Boards slide past under a small sensor, and we need the arm that holds it. Some boards have cut-outs, so the operator must be able to shift the sensor across the board by hand, without tools.

Datum is the top of a fixed post: 8 mm hexagon, M5 thread in its end. The board's front edge runs 6 mm behind the post's axis, its top 56 to 60 mm below the post's top. The sensor should look down at any line from 30 to 75 mm behind that edge, with its lens 22 to 35 mm above the board; parts on the board are up to 20 mm tall.

The sensor is 16 wide, 10 deep and 26 high. The lens is in its lower end, 6.5 mm from the mounting face, and an M3 screw passes through it 6 mm below its upper end. It weighs a few grams. 600 arms a year.

An angle does it: a flat arm on the post and a short leg that hangs down for the sensor. It is 3 mm steel, 16 wide like the sensor, laser-cut, bent once and zinc plated.

The arm has a slot, 5.5 wide, with 54 mm of travel. A bought star knob with an M5 stud clamps it to the post, so no tool is needed. The lens can then stand anywhere from 25 to 78 mm behind the board's edge, a little more than asked at both ends.

The leg is 24 high. Its M3 thread lies 12 mm below the post's top, which puts the lens 32 below it: 24 to 28 mm above the board, and 4 mm over the tallest part on the thickest board. The sheet is 3 mm so that this thread has six turns, without a nut behind.

CAD program (CadQuery, mm):

```python
"""Sensor arm."""

import cadquery as cq

CLEARANCE_D = {2.5: 2.9, 3: 3.4, 4: 4.5, 5: 5.5, 6: 6.6, 8: 9}
SENSOR_POST_L = 55
SENSOR_ARM_T = 3
SENSOR_REACH = 71
ARM_SENSOR = (0, SENSOR_REACH, SENSOR_POST_L - 18)


def make_sensor_arm():
    """Holds a sensor over the boards; it slides under its knob, to keep clear of a board's cut-outs. The origin is on the post's axis at its foot: the post's top, the brief's datum, is at z = 55. y points to the rear."""
    top = SENSOR_POST_L + SENSOR_ARM_T
    inner_y = SENSOR_REACH - SENSOR_ARM_T
    bend = 2 * SENSOR_ARM_T  # outside radius
    arm = (
        cq.Workplane("YZ")
        .moveTo(-16, top)
        .lineTo(SENSOR_REACH - bend, top)
        .tangentArcPoint((SENSOR_REACH, top - bend), relative=False)
        .lineTo(SENSOR_REACH, top - 24)
        .lineTo(inner_y, top - 24)
        .lineTo(inner_y, top - bend)
        .tangentArcPoint((SENSOR_REACH - bend, SENSOR_POST_L), relative=False)
        .lineTo(-16, SENSOR_POST_L)
        .close()
        .extrude(8, both=True)
    )
    slot = (
        cq.Workplane("XY", origin=(0, 20, SENSOR_POST_L))
        .slot2D(54 + CLEARANCE_D[5], CLEARANCE_D[5], 90)
        .extrude(SENSOR_ARM_T)
    )
    # M3 tapped hole for the sensor's bolt
    tapped = (
        cq.Workplane("XZ", origin=(0, SENSOR_REACH, ARM_SENSOR[2] + 6))
        .circle(3 / 2)
        .extrude(SENSOR_ARM_T)
    )
    return arm.cut(slot).cut(tapped)


result = make_sensor_arm()
```
